This is the frame of a small fibre cleaver, 20,000 a year, for 0 to 40 °C; x runs right from the cut plane, y back from the front edge, z up from the bench. On top it carries two clamps, 4 x 19 mm, at x ±6.8, y 30, z 22.3 (M1.6 screws 15 mm apart, 38 N together), a lid with a hinge 25.9 mm wide on a 4 mm shaft at y 65.5, z 27, a fibre holder at z 23 from x -46.3 to -9, and a 2 mm release pin at x -6.8, y 43.5, above a latch with a 2 mm nose. Inside, a 5 mm rail (base x -15.5, axis z 11, M2 at y 22 and 37) guides a 20 mm blade wheel for 11 mm below the fibre, true to the clamps within hundredths; a cover closes the underside, and a bin screws on at the right (M2 at y 49.9, z 7 and 20.2).

Clamps, rail and hinge must keep their places to hundredths from 0 to 40 °C, so one piece of metal carries all three. I die cast it in aluminium A380, which is light, and 20,000 a year pays for the die. The underside is open and the walls lean 1 degree outside and 1.5 inside, so the rooms, ribs and screw bosses leave the die directly.

Only the faces that matter are machined. Both clamps stand in one milled pocket, 17.8 x 19.4 mm, and so at one height. The rail seat is milled with a shoulder that sets the rail's line. The lugs are faced to 26.0 mm apart, which leaves the lid 0.1 mm of play, and bored in line for the shaft.

A window 9.4 mm wide between the clamps lets the wheel reach the glass. The latch's catch is 3.5 mm across for its 2 mm nose, so it still engages when the parts vary.

CAD program (CadQuery, mm):

```python
"""Body."""

from math import copysign, radians, tan
import cadquery as cq

BASE, FLOOR, CEILING = 0.5, 3, 19.5  # underside, top of the bottom cover, underside of the deck
PARTING, TOP, DECK = 22.5, 23, 24
HALF, LUG_HALF, DECK_HALF, DEPTH = 19.2, 19.5, 13, 70.7
NOSE_HALF, CORNER_Y = 13.75, 6.5
SHELF_X, SHELF_Z, WING_X = -46.3, 18, -33.6
WINDOW_HALF, WINDOW_Y = 4.7, (13, 51.3)
ROOM_HALF, ROOM_Y = 17, (2.4, 68.7)
DRAFT, CORE_DRAFT = 1, 1.5  # upright walls lean to leave the die
WING_ROOM = [(-31, 19.4), (-HALF, 17.3), (-HALF, 42.7), (-31, 40.6)]
COVER_SCREWS = [(5, 5.6), (7.5, 61)]
FIBRE_Y, FIBRE_Z = 30, 26
PAD_X = 6.8
CLAMP_H = 3.7
CLAMP_PITCH = 15
SEAT_Z, SEAT_HALF, SEAT_L, SEAT_R = FIBRE_Z - CLAMP_H, 8.9, 19.4, 2  # corners of the cutter's radius
CLAMP_SCREWS = [(i * PAD_X, FIBRE_Y + j * CLAMP_PITCH / 2) for i in (-1, 1) for j in (-1, 1)]
HINGE_Y = 65.5
HINGE_Z = 27
BORE = 4
LUG_R = 5.2
TROUGH_Y, TROUGH_Z = 60, 21.5
FACE_STOCK = 0.4
FACE_CUTTER = 3.175
COIL_WIRE = 0.8
COIL_R = 3.5
COIL_X = (-6.35, -1.95)
LEVER_X = (-1.4, 2.6)
STROKE = 11
CARRIAGE_Y = (10, 51.3)
RAIL_X = -15.5
RAIL_Z = 11
RAIL_SCREWS = (22, 37)
RAIL_W = 5
RAIL_SEAT_Y = (15.5, 42.5)
RAIL_CUTTER = 7.938
RAIL_SEAT_Z = RAIL_Z + (RAIL_W - RAIL_CUTTER) / 2  # the seat's upper edge is the rail's datum shoulder
DRIVE_X = -6.55
DRIVE_Z = 6.5
BUFFER = (4, 8, 1.5)
LATCH_X, LATCH_Y = -PAD_X, 43.5
LATCH_TOP = CEILING + 0.7
CATCH_D = 3.5
RELEASE_D = 2
FOOT_H = 1.5
LOCK_HALF = 3
LOCK_TRAVEL = 2.5
DETENT_Z = 13.5
DETENT_HOLE = 2
HOLDER_Y = (21.5, 36.8)
HOLDER_PEGS = [(-40, 25), (-15, 25)]
FLAP_X = -26.7
HOLDER_SCREW = (FLAP_X, 32.05)
MAGNET_D = 3
MAGNET_T = 1
BIN_MAGNET = (16.8, 14.6)
BIN_X = (14.3, 34.9)
BIN_HALF = 13
BIN_RIM = 21.3
EAR_X = 16
TONGUE_Y, TONGUE_Z, TONGUE_R = (3, 12.3), (3.5, CEILING), 4
EAR_Y = (47.2, 52.8)
BIN_SCREWS = [(49.9, z) for z in (20.2, 7)]
UP = (0, 0, 1)
DOWN = (0, 0, -1)
LEFT = (-1, 0, 0)
FRONT = (0, -1, 0)
PITCH = {1.6: 0.35, 2: 0.4, 2.5: 0.45, 3: 0.5}


def outline(workplane, corners, inset=0):
    """A closed wire through corners (u, v) or (u, v, radius), its sides moved in by the inset."""
    points = [cq.Vector(c[0], c[1]) for c in corners]
    following = points[1:] + points[:1]
    area = sum(p.cross(q).z for p, q in zip(points, following))
    axis = cq.Vector(0, 0, copysign(1, area))
    stops = []
    for i, (corner, p, q) in enumerate(zip(corners, points, following)):
        # Inward normals of the sides before and after the corner
        before = axis.cross(p - points[i - 1]).normalized()
        after = axis.cross(q - p).normalized()
        bisector = (before + after) * (1 / (1 + before.dot(after)))
        if len(corner) == 3:
            bend = copysign(corner[2], before.cross(after).z * axis.z)
            centre = p + bisector * bend
            stops.append([centre - n * (bend - inset) for n in (before, bisector.normalized(), after)])
        else:
            stops.append([p + bisector * inset])
    path = workplane.moveTo(stops[0][-1].x, stops[0][-1].y)
    for stop in stops[1:] + stops[:1]:
        path = path.lineTo(stop[0].x, stop[0].y)
        if len(stop) == 3:
            path = path.threePointArc((stop[1].x, stop[1].y), (stop[2].x, stop[2].y))
    return path.wire()


def plan(z, corners, inset=0):
    return outline(cq.Workplane("XY", origin=(0, 0, z)), corners, inset)


def side(x, corners):
    return outline(cq.Workplane("YZ", origin=(x, 0, 0)), corners)


def rect(u0, u1, v0, v1, *radius):
    return [(u, v, *radius) for u, v in ((u0, v0), (u1, v0), (u1, v1), (u0, v1))]


def mirrored(*half):
    return [*half, *[(-c[0], *c[1:]) for c in reversed(half)]]


def drafted(z, corners, amount, angle):
    """A prism from the plan at z, with walls that lean in by the angle."""
    inset = abs(amount) * tan(radians(angle))
    wires = [plan(z, corners).val(), plan(z + amount, corners, inset).val()]
    return cq.Workplane(obj=cq.Solid.makeLoft(wires, True))


def peg(at, along, d, length, lean=0):
    at, along = cq.Vector(*at), cq.Vector(*along)
    if lean:
        solid = cq.Solid.makeCone(d / 2, d / 2 - length * tan(radians(lean)), length, at, along)
    else:
        solid = cq.Solid.makeCylinder(d / 2, length, at, along)
    return cq.Workplane(obj=solid)


def hole(at, along, d, depth, **finish):
    return dict(at=at, along=along, d=d, depth=depth, **finish)


def tapped(at, along, size, depth):
    return hole(at, along, round(size - PITCH[size], 2), depth + 2 * PITCH[size], tap=size, tap_depth=depth)


def drill(part, holes):
    for h in holes:
        at, along, d, depth = h["at"], h["along"], h["d"], h["depth"]
        bore = peg(at, along, d, depth)
        if h.get("angle") != 180:
            end = cq.Vector(*at) + cq.Vector(*along) * depth
            bore = bore.union(cq.Workplane(obj=cq.Solid.makeCone(d / 2, 0, 0.3 * d, end, cq.Vector(*along))))
        if "tap" in h:
            bore = bore.union(peg(at, along, h["tap"], h["tap_depth"]))
        if "ream" in h:
            bore = bore.union(peg(at, along, h["ream"], depth - 0.5))
        part = part.cut(bore)
    return part


def flanks(half, way, y0, y1, tip):
    """A pair of side faces, each milled from y0 to y1 with the cutter's tip at that height; way is 1 if the cutter runs outside them."""
    return [dict(x=i * (half + way * FACE_CUTTER / 2), y=(y0, y1), tip=tip) for i in (-1, 1)]


def mill(part, faces, reach):
    for f in faces:
        y0, y1 = f["y"]
        path = cq.Workplane("XY", origin=(f["x"], (y0 + y1) / 2, f["tip"]))
        part = part.cut(path.slot2D(abs(y1 - y0) + FACE_CUTTER, FACE_CUTTER, 90).extrude(reach))
    return part


def hinge_bore(half):
    return hole((half, HINGE_Y, HINGE_Z), LEFT, BORE - 0.2, 2 * half + 1.5, ream=BORE)


BODY_HOLES = [
    *[tapped((x, y, SEAT_Z), DOWN, 1.6, 3.6) for x, y in CLAMP_SCREWS],
    tapped((*HOLDER_SCREW, TOP), DOWN, 1.6, 4.3),
    *[hole((x, y, TOP), DOWN, 2.1, 1.8) for x, y in HOLDER_PEGS],
    hole((LATCH_X, LATCH_Y, CEILING), UP, CATCH_D, LATCH_TOP + FOOT_H - CEILING, angle=180),  # the latch's catch
    hole((LATCH_X, LATCH_Y, CEILING), UP, RELEASE_D + 0.1, 5),
    *[tapped((x, y, FLOOR), UP, 2, 4.8) for x, y in COVER_SCREWS],
    *[tapped((RAIL_X, y, RAIL_Z), LEFT, 2, 5.2) for y in RAIL_SCREWS],
    *[tapped((EAR_X + (CEILING - z) * tan(radians(DRAFT)), y, z), LEFT, 2, 4.3) for y, z in BIN_SCREWS],
    hinge_bore(LUG_HALF)]
DETENT_HOLES = [hole((0, DEPTH, z), FRONT, DETENT_HOLE, 3) for z in (DETENT_Z, DETENT_Z + LOCK_TRAVEL)]
LUG_FACES = flanks(DECK_HALF, -1, 73, 58.5, DECK + 0.1) + flanks(DECK_HALF, -1, 73, TROUGH_Y + 1.6, TROUGH_Z)


def tongue_window():
    """The opening round the body's front right corner."""
    (y0, y1), (z0, z1) = TONGUE_Y, TONGUE_Z
    return side(12, [(y0, z0, TONGUE_R), (y1, z0), (y1, 0), (18, 0), (18, z1), (y0, z1, TONGUE_R)]).extrude(30)


def bin_seat():
    """The notch in the body's right side that takes the bin and its ear."""
    y0, y1, y2 = FIBRE_Y - BIN_HALF - 0.2, EAR_Y[0] - 0.2, EAR_Y[1] + 0.15
    corners = [(BIN_X[0], y1), (EAR_X, y1), (EAR_X, y2), (24, y2), (24, y0), (BIN_X[0], y0)]
    return drafted(CEILING, corners, -CEILING, DRAFT).union(drafted(CEILING, corners, 5, -DRAFT))


def body_casting():
    rim = [(6, 0.4), (7, 0), (NOSE_HALF, 0, 1.5), (HALF, CORNER_Y, 1.5), (HALF, HINGE_Y), (-HALF, HINGE_Y),
           (-HALF, FIBRE_Y + 15.3, 4), (SHELF_X, FIBRE_Y + 10, 1.5), (SHELF_X, FIBRE_Y - 10, 1.5), (-HALF, FIBRE_Y - 15.3, 4),
           (-HALF, CORNER_Y, 1.5), (-NOSE_HALF, 0, 1.5), (-7, 0), (-6, 0.4)]
    under_wing = [(-50, 0), (WING_X + 0.3, 0), (WING_X, SHELF_Z, 4), (-50, SHELF_Z)]
    body = drafted(PARTING, rim, BASE - PARTING, DRAFT)
    body = body.cut(outline(cq.Workplane("XZ"), under_wing).extrude(-DEPTH))
    body = body.faces("<Z").edges().fillet(0.5)
    body = body.union(drafted(PARTING, rim, TOP - PARTING, 40))
    back = drafted(PARTING, rect(-LUG_HALF, LUG_HALF, HINGE_Y - LUG_R, DEPTH), BASE - PARTING, DRAFT)
    body = body.union(back.faces("<Z").edges().fillet(0.5))

    # Raised deck, hinge lugs, and the trough for the knuckles
    deck = mirrored((6.9, 0.45, 1), (DECK_HALF + 0.3, 10.4, 2), (DECK_HALF + 0.3, TROUGH_Y))
    body = body.union(drafted(PARTING, deck, DECK - PARTING, 15))
    lug_side = side(0, rect(50, 80, 0, HINGE_Z)).extrude(25).union(
        cq.Workplane("YZ").center(HINGE_Y, HINGE_Z).circle(LUG_R).extrude(25))
    lug = drafted(PARTING, rect(DECK_HALF - FACE_STOCK, LUG_HALF, HINGE_Y - LUG_R, DEPTH), 11, DRAFT).intersect(lug_side)
    body = body.union(lug).union(lug.mirror("YZ"))
    body = body.cut(plan(TROUGH_Z, rect(FACE_STOCK - DECK_HALF, DECK_HALF - FACE_STOCK, TROUGH_Y, 75)).extrude(4))
    body = body.cut(plan(TOP, rect(-15, -PAD_X, HOLDER_Y[0] - 0.2, HOLDER_Y[1] + 0.2)).extrude(2))
    body = body.cut(peg((-14.7, HOLDER_Y[0] - 0.7, TOP), DOWN, 2.6, 0.4, 10))  # relief at the holder's seat
    body = body.cut(plan(HINGE_Z - COIL_R - COIL_WIRE / 2, rect(COIL_X[1] - 0.8, COIL_X[1] + 0.7, 53, 61)).extrude(2))

    # The rooms below, with their ribs and bosses
    rooms = [mirrored((12.7, ROOM_Y[0], 1.5), (ROOM_HALF, 7.3, 1.5), (ROOM_HALF, ROOM_Y[1], 1.5)),
             [(*corner, 1.5) for corner in WING_ROOM]]
    for corners in rooms:
        body = body.cut(drafted(BASE, corners, CEILING - BASE, CORE_DRAFT).faces(">Z").edges().fillet(0.8))
    body = body.cut(drafted(BASE, rect(-22, -15, WING_ROOM[1][1] + 0.6, WING_ROOM[2][1] - 0.6), FLOOR - BASE, CORE_DRAFT))
    stop_y, buffer_y = CARRIAGE_Y[0] - 0.1, CARRIAGE_Y[1] + STROKE + BUFFER[2] - 0.22
    ribs = [(rect(DRIVE_X - 4, DRIVE_X - 1.85, 1.5, stop_y), FLOOR), (rect(DRIVE_X + 1.85, DRIVE_X + 4, 1.5, stop_y), FLOOR),
            (rect(DRIVE_X - 3, DRIVE_X + 3, 1.5, 4.6), DRIVE_Z + 2.2), (rect(-32, -29, FIBRE_Y - 4, FIBRE_Y + 4), FLOOR),
            (rect(-18.5, RAIL_X + 0.6, *RAIL_SEAT_Y), RAIL_Z - 2.8), (rect(-18.5, RAIL_X + 1.25, *RAIL_SEAT_Y), RAIL_Z + RAIL_W / 2 - 0.3),
            (rect(-8.8, -4, buffer_y, 69.5), FLOOR), (rect(10, 18, 47.3, 53), FLOOR),
            *[(rect(x - 2.7, x + 2.7, y - 4.7, y + 2.7, 1), FLOOR) for x, y in COVER_SCREWS]]
    for corners, z in ribs:
        body = body.union(drafted(CEILING, corners, z - CEILING, CORE_DRAFT))

    # Blade window, lever slot, and the lock's track
    body = body.cut(drafted(DECK, rect(-WINDOW_HALF, WINDOW_HALF, *WINDOW_Y, 1.5), CEILING - DECK, 2))
    lever_slot = [(54.2, CEILING - 1), (68, CEILING - 1), (68, 22.4), (TROUGH_Y, 22.4)]
    body = body.cut(side(LEVER_X[0] - 0.5, lever_slot).extrude(5))
    body = body.cut(drafted(BASE, rect(-LOCK_HALF - 0.3, LOCK_HALF + 0.3, 67, 72), FLOOR + 2 + LOCK_TRAVEL - BASE, CORE_DRAFT))

    # Seat of the scrap bin
    body = body.cut(bin_seat())
    body = body.cut(plan(BIN_RIM, rect(BIN_X[0], 24, TONGUE_Y[1], 20)).extrude(3))
    body = body.cut(tongue_window())
    return body.cut(peg((*BIN_MAGNET, BIN_RIM), DOWN, MAGNET_D + 0.1, MAGNET_T + 0.05))


body = body_casting()
body = body.cut(plan(SEAT_Z, rect(-SEAT_HALF, SEAT_HALF, FIBRE_Y - SEAT_L / 2, FIBRE_Y + SEAT_L / 2, SEAT_R)).extrude(3))
rail_seat = (
    cq.Workplane("YZ", origin=(RAIL_X, sum(RAIL_SEAT_Y) / 2, RAIL_SEAT_Z))
    .slot2D(RAIL_SEAT_Y[1] - RAIL_SEAT_Y[0] + RAIL_CUTTER, RAIL_CUTTER)
    .extrude(2)
)
body = body.cut(rail_seat)
body = mill(body, LUG_FACES, 12)
body = drill(body, BODY_HOLES + DETENT_HOLES)

result = body
```
